Under the tip of a low-lift truck's platform, a rocker on each side presses a pair of rollers to the floor. Two equal arms link the rocker's hub to the roller carriage, one on each side of it. Design the arm; we need 240 a year.

The origin is the hub's axis, midway between the arms. The hub is a 50 mm steel tube, and the arm must pass its whole moment into it. The carriage hangs on a 25 mm pin, 265 mm from the hub's axis. An 8 x 50 spring pin, set square to the arm's length, has to lock it inside the arm.

Sideways there is room from 69 mm, where the carriage ends, to 97 mm, where a steel channel begins. With the platform down, the pin is 52 mm above the floor. The worst load is 6.8 kN upward on each arm, 250 mm from the hub measured level.

The gap is 28 mm wide, so a 20 mm plate fits with play on both sides. I use S355, laser-cut to a taper: R40 round the hub and R26 round the pin, joined by straight edges.

The moment is greatest at the hub: 6,800 x 250 = 1.7 kN m. Even if the hub filled its hole with nothing, the remaining section 80 high would see about 106 MPa. Toward the pin the moment falls, and so does the height.

The R26 end is 52 mm across, which just hides the 50 mm spring pin, and it stays 26 mm off the floor. The 8 mm cross hole runs through the middle of the thickness.

The hub's hole is 50.4 mm, a slip fit for welding. The pin's holes are drilled and reamed only after both arms are on the hub, so that they line up.

CAD program (CadQuery, mm):

```python
"""Rocker arm.

Drawn level, along y from the hub's axis; on the truck it slopes down to the pin.
x = 0 is the middle of its own thickness, which stands 79.75 mm to the side of the brief's origin.
"""

import math
import cadquery as cq

PIN_D = 25
CROSS_D = 8
EYE_R = 28
LUG_T = 20
ROCKER_AT = (2070, 140)
ROCKER_RUN = 250
BOGIE_DROP = 10
ROLLER_D = 85
BOGIE_AT = (ROCKER_AT[0] + ROCKER_RUN, ROLLER_D / 2 + BOGIE_DROP)
ROCKER_REACH = (ROCKER_RUN, BOGIE_AT[1] - ROCKER_AT[1])
HUB_D = 50


def belt(length, r1, r2):
    """The outline that a belt takes round two circles, the first at the origin and the second along y."""
    c = (r1 - r2) / length
    s = math.sqrt(1 - c**2)
    return (
        cq.Workplane("YZ")
        .moveTo(r1 * c, -r1 * s)
        .lineTo(length + r2 * c, -r2 * s)
        .threePointArc((length + r2, 0), (length + r2 * c, r2 * s))
        .lineTo(r1 * c, r1 * s)
        .threePointArc((-r1, 0), (r1 * c, -r1 * s))
        .close()
    )


length = math.hypot(*ROCKER_REACH)
arm = (
    belt(length, 40, 26)
    .moveTo(0, 0)
    .circle((HUB_D + 0.4) / 2)
    .moveTo(length, 0)
    .circle(PIN_D / 2)
    .extrude(LUG_T / 2, both=True)
)

# The hole across the pivot pin's, for the spring pin
cross_hole = (
    cq.Workplane("XY", origin=(0, length, 0))
    .circle(CROSS_D / 2)
    .extrude(EYE_R + 12, both=True)
)

result = arm.cut(cross_hole)
```
